Eight of these go into every coupler, 800,000 a year. Each must be able to carry 1.5 A at 5 V from a USB plug's blade to a circuit board and survive 1,500 matings.

Datum: centre of the socket's mouth; y inward, x across the tongue, mm. The tongue's face is at x 0.08. Its channel, 1.2 wide, has its floor at x 1.08, open behind from y 1.35 to 2.9. The plug's blade slides inward and can press the contact flush with that face.

At the channel's front a lip covers y 0.5 to 2.3; its underside slopes at 28° from x 0.41 at y 2.3 to x 0.91 at y 1.35. The part's end must stay under it.

The part enters from the rear and is held in a seat 1.5 wide and 0.26 thick, y 11.8 to 13.2, back at x 1.08. The board lies at x −2.86 to −4.06, with a plated slot 1.3 × 0.6 at y 14.8.

One strip has to be spring, conductor and solder tail. I use phosphor bronze, 0.3 mm thick and 1.0 mm wide, stamped on a carrier strip and plated with gold for the sliding life.

The beam runs 7.9 mm from its bend, just ahead of the seat, to the crown, which stands 0.41 mm proud of the tongue. The lip already holds it bent by 0.18 mm. Pressed flush, it strains 1.5 × 0.3 × 0.59 / 7.9² = 0.43 %, or about 470 MPa, which hard bronze takes elastically. That bend gives about 0.9 N on the blade. The model shows the beam as the lip holds it. The tool must bend it 1.3° further toward the blade, to 9.6° from the shank instead of the 8.3° drawn; without that the blade gets only about 0.6 N.

Past the crown the strip slopes back at 28°, to match the lip, and ends under it at y = 1.65.

The shank widens to 1.5 mm. Two teeth on each edge bite 0.1 mm into the plastic, and the seat is 0.04 mm thinner than the strip, so the shank sits tight. Behind it the tail turns square with a 0.9 mm inside radius and stands 0.8 mm out beyond the board for soldering.

The model, in CadQuery:

```python
"""Contact, drawn as the tongue's lip holds it; when free, its beam is bent 1.3 degrees further toward -x."""

from math import radians, tan
import cadquery as cq

PLAY = 0.1
PORT_W = 5.12
TONGUE_T = 1.84
TONGUE_GAP = 0.64
TONGUE_X = PORT_W / 2 - TONGUE_GAP - TONGUE_T
SOCKET_L = 13.2
SHELL_T = 0.3
SHELL_W = PORT_W + 2 * SHELL_T
BOARD_T = 1.2
BOARD_X = -SHELL_W / 2 - BOARD_T
LEAD_END = BOARD_X - 0.8
CHANNEL_D = 1
CONTACT_T, CONTACT_R, CONTACT_W, TAIL_Y = 0.3, 0.9, 1, 14.8
SEAT_X = TONGUE_X + CHANNEL_D
SHANK_X, SHANK_Y, SHANK_W = SEAT_X - CONTACT_T / 2, 11.8, 1.5
TOOTH_Y, TOOTH_L, BITE = (12.4, 13), 0.5, 0.1
CROWN_X, CROWN_Y, TIP_Y, RAMP = -0.22, 3.8, 1.65, radians(28)
CONTACT_PATH = [(LEAD_END, TAIL_Y), (SHANK_X, TAIL_Y), (SHANK_X, SHANK_Y - PLAY), (CROWN_X, CROWN_Y),
                (CROWN_X + (CROWN_Y - TIP_Y) * tan(RAMP), TIP_Y)]  # tail, shank, beam, crown, tip


def both_sides(half):
    """A symmetric outline from its upper half."""
    return half + [(u, -v) for u, v in reversed(half)]


def strip(path, thickness, radius, width):
    """Bent strip along its middle line."""
    points = [cq.Vector(x, y, 0) for x, y in path]
    runs = [(q - p).normalized() for p, q in zip(points, points[1:])]
    normals = [cq.Vector(-d.y, d.x, 0) for d in runs]
    mitres = [(m + n) * (1 / (1 + m.dot(n))) for m, n in zip(normals, normals[1:])]
    steps = [m * (thickness / 2) for m in (normals[0], *mitres, normals[-1])]
    left = [(p + s).toTuple() for p, s in zip(points, steps)]
    right = [(p - s).toTuple() for p, s in zip(points, steps)]

    body = (
        cq.Workplane("XY", origin=(0, 0, -width / 2))
        .polyline([(x, y) for x, y, _ in left + right[::-1]])
        .close()
        .extrude(width)
    )
    # each bend is round about one centre, inside and outside
    for i in range(1, len(points) - 1):
        turns_left = runs[i - 1].cross(runs[i]).z > 0
        inner, outer = (left[i], right[i]) if turns_left else (right[i], left[i])
        body = body.edges(cq.selectors.NearestToPointSelector(inner)).fillet(radius)
        body = body.edges(cq.selectors.NearestToPointSelector(outer)).fillet(radius + thickness)
    return body


def shank_edge():
    """One edge of the contact's shank, with two teeth that bite into the insulator, as (y, z)."""
    low, high = SHANK_W / 2, SHANK_W / 2 + BITE
    teeth = [p for y in TOOTH_Y for p in ((y - TOOTH_L, low), (y - TOOTH_L / 3, high), (y, high), (y, low))]
    return [(SHANK_Y, CONTACT_W / 2), (SHANK_Y, low), *teeth, (SOCKET_L, low), (SOCKET_L, CONTACT_W / 2)]


shank = (
    cq.Workplane("YZ", origin=(SHANK_X - CONTACT_T / 2, 0, 0))
    .polyline(both_sides(shank_edge()))
    .close()
    .extrude(CONTACT_T)
)
contact = strip(CONTACT_PATH, CONTACT_T, CONTACT_R, CONTACT_W).union(shank)

result = contact
```
